Please design the left shell of a scroll saw's C-frame, 12,000 a year. X runs forward from the blade, Z up from the bench, Y outward from the seam with the right shell.

- Two bushes, 12 mm outside with 16 x 2 mm flanges: X −320, Z 127 and 254, inner faces at Y 9.5. Each carries up to 215 N vertically.
- Base: seat at Z 103, M6 bolts from below at X −354 and −336, Y 18.
- Right shell (X/Z): M4 screws −478/140, −462/225, −398/277, −268/277; M3 −357/294; 4 mm dowels −400/112, −336/281.
- Post bracket on a face at Y 19: M4 screws pass through at X −78 and −92, Z 273.5.
- Through the roof: a 13 mm stem at X −432; a 20 mm rubber neck at X −55, roof top Z 281.
- A spring hooks on at −450/190.

Two 14 mm wide arms swing inside and leave forward. Work passes between Z 175 and 227, back to X −390. Expect wood dust.

The shell has to hold two bushes exactly 127 mm apart and enclose two moving arms. At 12,000 a year I die cast it in aluminium A380 with 2.5 mm walls, 2 degrees of draft and the seam as a flat parting. A slide forms the foot, and the casting is powder coated.

The body is 28 mm deep and the nose 19 mm, where the bracket sits. Each bush stands in a boss about 19 mm across, tied to the walls above and below by a 3.2 mm rib. The bores are reamed 12 mm from outside. Over the bush's 10 mm of seat, 215 N is only 1.8 MPa.

The foot stands 1 mm below the rest of the underside, so only it bears on the base. Its M6 threads run through about 10 mm of metal. The dowel holes are reamed to 3.98 mm and hold the dowels by their press fit. The spring's peg is cast in. Half-round notches in the roof, 18 and 20.1 mm across, let the stem and the rubber neck through.

CAD program (FreeCAD, mm):

```python
"""Left housing. One die-cast half of the C-frame."""

from math import degrees, radians, tan

import FreeCAD as App
import Part
from FreeCAD import Vector

UP = Vector(0, 0, 1)
DOWN = Vector(0, 0, -1)
DRAFT = 2
PITCH = {3: 0.5, 4: 0.7, 6: 1}
PIVOT_X = -320
LOWER_Z = 127
PIN_SPAN = 127
UPPER_Z = LOWER_Z + PIN_SPAN
HUB_HALF = 9
ROD_X = -432
SPRING_X = -450
SPRING_PEG_Z = 190
PEG_D = 5
BUSH_D = 12
BUSH_FLANGE = 2
THRUST_T = 0.5  # a PTFE washer each side of a hub
LEFT_BUSH_Y = HUB_HALF + THRUST_T
BELLOWS_X = -55
NECK_D = 20
SEAT_Z = 103
HOUSING_BOLT_X, HOUSING_BOLT_Y = (-354, -336), 18
HOUSING_HALF, NOSE_HALF, WALL = 28, 19, 2.5
HOUSING_TOP, NOSE_TOP, NOSE_BOTTOM, NOSE_END = 289, 281, 240, -35
HOUSING = [(-303, 104, 8), (-303, 152, 8), (-418, 152, 36), (-404, 235, 12), (-250, 235, 8),
           (-186, HOUSING_TOP, 8), (-456, HOUSING_TOP, 18), (-514, 104, 48)]
FOOT_PAD = (-366, -312, 24)  # from, to, half width
SEAM_SCREWS = [(-478, 140), (-462, 225), (-398, 277), (-268, 277)]  # from the right side
DOWELS, DOWEL_D, DOWEL_LENGTH = [(-400, 112), (-336, 281)], 4, 16  # they keep the bushes of both halves in line
LUG_X, LUG_Z, LUG_HALF = -357, 294, 9
NOSE_SCREW_X, NOSE_SCREW_Z = (-78, -92), 273.5


def directions(corners):
    """Each corner point with the directions of the sides before and after it."""
    points = [Vector(x, y, 0) for x, y, r in corners]
    sides = [(b - a).normalize() for a, b in zip(points, points[1:] + points[:1])]
    return list(zip(points, sides[-1:] + sides[:-1], sides))


def outline(corners, z):
    """The arcs of a counterclockwise polygon; the third number of a corner rounds it."""
    arcs = []
    for (point, before, after), (x, y, r) in zip(directions(corners), corners):
        point = point + Vector(0, 0, z)
        axis = before.cross(after).normalize()
        turn = before.getAngle(after)
        length = r * tan(turn / 2)
        first, last = point - before * length, point + after * length
        centre = first + axis.cross(before) * r
        middle = centre + (point - centre).normalize() * r if r else point
        arcs.append((first, middle, last, centre, axis, degrees(turn)))
    return arcs


def oblong(x0, x1, y0, y1, r=0):
    return [(x0, y0, r), (x1, y0, r), (x1, y1, r), (x0, y1, r)]


def inset(corners, wall):
    moved = []
    for (point, before, after), (x, y, r) in zip(directions(corners), corners):
        turn = before.cross(after).z
        point = point + (after - before) * (wall / turn)
        if r:
            r = r - wall if turn > 0 else r + wall
        moved.append((point.x, point.y, r))
    return moved


def cap(arcs):
    """The flat face inside an outline."""
    edges = []
    for arc, following in zip(arcs, arcs[1:] + arcs[:1]):
        first, middle, last = arc[:3]
        if first != last:
            edges.append(Part.Arc(first, middle, last).toShape())
        edges.append(Part.makeLine(last, following[0]))
    return Part.Face(Part.Wire(edges))


def facing(face, outward):
    """The face, turned so that its normal points outward."""
    u0, u1, v0, v1 = face.ParameterRange
    if face.normalAt((u0 + u1) / 2, (v0 + v1) / 2).dot(outward) < 0:
        face.reverse()
    return face


def prism(corners, start, end, draft):
    """The outline extruded along Z from start to end; it narrows by the draft."""
    near = outline(corners, start)
    far = outline(inset(corners, abs(end - start) * tan(radians(draft))), end)
    faces = [facing(cap(near), Vector(0, 0, start - end)), facing(cap(far), Vector(0, 0, end - start))]
    for i, (first, middle, last, centre, axis, angle) in enumerate(near):
        far_first, far_last = far[i][0], far[i][2]
        if first != last:
            corner = Part.makeLine(first, far_first).revolve(centre, axis, angle)
            faces.append(facing(corner, (middle - centre) * axis.z))
        j = (i + 1) % len(near)
        side = Part.Face(Part.makePolygon([last, near[j][0], far[j][0], far_last, last]))
        faces.append(facing(side, (near[j][0] - last).cross(UP)))
    return Part.makeSolid(Part.makeShell(faces))


def round_top(solid, r):
    top = max(solid.Faces, key=lambda face: face.CenterOfMass.z)
    return solid.makeFillet(r, top.Edges)


def post(x, y, r, start, end, draft):
    """A round boss from start down to end; it narrows by the draft."""
    height = start - end
    return Part.makeCone(r, r - height * tan(radians(draft)), height, Vector(x, y, start), DOWN)


def drill(at, along, d, depth, thread=0):
    """The tool for a bore, with the cone of the drill's tip; thread: its length."""
    r = (d - PITCH[d] if thread else d) / 2
    tip = Part.makeCone(r, 0, r * tan(radians(31)), at + along * depth, along)
    tool = Part.makeCylinder(r, depth, at, along).fuse(tip)
    if thread:
        tool = tool.fuse(Part.makeCylinder(d / 2, thread, at, along))
    return tool


def tapped(point, along, d, through):
    return drill(point, along, d, through + 3.6 * PITCH[d], through + 2 * PITCH[d])


def housing_bores():
    """In the coordinates of a half: X along the saw, Y up, Z out from the seam."""
    bores = [drill(Vector(PIVOT_X, z, HOUSING_HALF), DOWN, BUSH_D, 19) for z in (LOWER_Z, UPPER_Z)]
    bores += [tapped(Vector(x, SEAT_Z, HOUSING_BOLT_Y), Vector(0, 1, 0), 6, 10) for x in HOUSING_BOLT_X]
    bores += [drill(Vector(x, z, 0), UP, DOWEL_D - 0.02, DOWEL_LENGTH / 2 + 2) for x, z in DOWELS]
    bores += [drill(Vector(x, z, 0), UP, 4, 13, 10.5) for x, z in SEAM_SCREWS]
    bores += [drill(Vector(x, NOSE_SCREW_Z, NOSE_HALF), DOWN, 4.5, 20) for x in NOSE_SCREW_X]
    return bores + [tapped(Vector(LUG_X, LUG_Z, 0), UP, 3, LUG_HALF)]


NOSE = oblong(-275, NOSE_END, NOSE_BOTTOM, NOSE_TOP, 6)


def tied(x, y, r, wall):
    """A boss that runs into the wall above or below it."""
    side = r if wall > y else -r
    end = y - side
    return [(x - side, end, r - 0.5), (x + side, end, r - 0.5), (x + side, wall, 0), (x - side, wall, 0)]


def housing_room():
    """The hollow of a half, round its bosses and ribs, with notches for the arms, the tension knob and the bellows."""
    floor, nose_floor = HOUSING_HALF - WALL, NOSE_HALF - WALL
    room = round_top(prism(inset(HOUSING, WALL), 0, floor, DRAFT), 4.5)
    nose_room = round_top(prism(inset(NOSE, WALL), 0, nose_floor, DRAFT), 2.5)
    room = room.fuse(nose_room)

    for z, low, high in ((LOWER_Z, 105, 151), (UPPER_Z, 236, 288)):
        room = room.cut(post(PIVOT_X, z, 10, floor, LEFT_BUSH_Y + BUSH_FLANGE, DRAFT))
        room = room.cut(prism(oblong(PIVOT_X - 1.6, PIVOT_X + 1.6, low, high), floor, 18, DRAFT))
    for x in HOUSING_BOLT_X:
        room = room.cut(prism(oblong(x - 6.5, x + 6.5, 105, SEAT_Z + 10.5), floor, 11, DRAFT))
    peg_r = PEG_D / 2 + floor * tan(radians(DRAFT))
    room = room.cut(post(SPRING_X, SPRING_PEG_Z, peg_r, floor, 0, DRAFT))
    for x in NOSE_SCREW_X:
        room = room.cut(prism(tied(x, NOSE_SCREW_Z, 4.5, NOSE_TOP), nose_floor, 0, 1))
    for x, y in SEAM_SCREWS:
        room = room.cut(post(x, y, 4.8, floor, 0, 1.5))
    for x, y in DOWELS:
        room = room.cut(prism(tied(x, y, 4.6, HOUSING_TOP if y > UPPER_Z else SEAT_Z), floor, 0, 1.5))

    arm_notch = [(-150, 236, 0), (-30, 236, 0), (-30, 272, 0), (-44, 272, 0), (-44, 246, 0), (-150, 246, 0)]
    room = room.fuse(prism(arm_notch, 0, 12, DRAFT))
    room = room.fuse(prism(oblong(-312, -298, 109, 147), 0, 19, DRAFT))
    room = room.fuse(Part.makeCylinder(9, 7, Vector(ROD_X, HOUSING_TOP + 2, 0), Vector(0, -1, 0)))
    return room.fuse(
        Part.makeCylinder((NECK_D + 0.1) / 2, 6, Vector(BELLOWS_X, NOSE_TOP + 2, 0), Vector(0, -1, 0))
    )


body = round_top(prism(HOUSING, 0, HOUSING_HALF, DRAFT), 7)
body = body.fuse(round_top(prism(NOSE, 0, NOSE_HALF, DRAFT), 5))

x0, x1, half = FOOT_PAD
foot = Part.Face(
    Part.makePolygon(
        [
            Vector(x0, SEAT_Z, 0),
            Vector(x1, SEAT_Z, 0),
            Vector(x1 - 1, SEAT_Z, half),
            Vector(x0 + 1, SEAT_Z, half),
            Vector(x0, SEAT_Z, 0),
        ]
    )
).extrude(Vector(0, 109 - SEAT_Z, 0))
body = body.fuse(foot)
body = body.fuse(prism(oblong(LUG_X - 8.5, LUG_X + 8.5, HOUSING_TOP - 3, LUG_Z + 4), 0, LUG_HALF, 0.6))
body = body.cut(housing_room())
for bore in housing_bores():
    body = body.cut(bore)

result = body.removeSplitter()
Part.show(result)
```
